Two jobs in one thin piece, at the open face of a toothed-belt pulley in a robot's wrist:

- keep the belt from running off that side, and
- keep a bearing from leaving the pulley.

Interfaces, from the pulley's axis and open face:

- Pulley: 68.9 mm over its teeth, turning at up to 4,350 rpm. The belt's back stands 1.75 mm above the teeth.
- Bearing: 12 × 28 × 8 mm, flush with the face. Its outer ring turns with the pulley; the inner ring turns separately.
- The next pulley's 19 mm hub nose passes through to the inner ring. Its hub widens to 30 mm at 2 mm from the face, and its rim starts at 4 mm.

The piece must come off to change the bearing. It runs dry, under a cover. 2,000 a year.

The neighbour's hub leaves only 2 mm, so this is a flat disc of 1.5 mm S235. It keeps 0.5 mm of air to the hub.

Its outside is 74.9 mm, which is 3 mm above the teeth all round. That stands 1.25 mm over the belt's back, so the belt can't climb it. The 24 mm hole covers the bearing's outer ring by 2 mm and clears the 19 mm nose by 2.5 mm.

Four M3 button screws hold it, on a 44 mm circle: outside the bearing's seat and the 30 mm hub, and inside the tooth grooves. Heads and disc together stand 3.15 mm high, under the next rim at 4 mm.

The disc is laser-cut, then tumbled so that no burr can cut the belt, and zinc-plated.

The part in CadQuery (millimetres):

```python
"""Belt flange. Shuts the inner shaft's bearing into an inner pulley, and is that pulley's second lip."""

import math
import cadquery as cq

CLEARANCE = {3: 3.4, 4: 4.5, 5: 5.5, 6: 6.6, 8: 9, 10: 11, 12: 13.5, 16: 17.5, 20: 22}
BELT_PITCH = 5
PITCH_LINE = 0.57
PULLEY_LIP = 1.5
LIP_RISE = 3
WRIST_TEETH = 44


def pulley_radius(teeth):
    return teeth * BELT_PITCH / math.tau - PITCH_LINE


result = (
    cq.Workplane("XY")
    .circle(pulley_radius(WRIST_TEETH) + LIP_RISE)
    .circle(24 / 2)
    .polarArray(44 / 2, 45, 360, 4)
    .circle(CLEARANCE[3] / 2)
    .extrude(PULLEY_LIP)
)
```
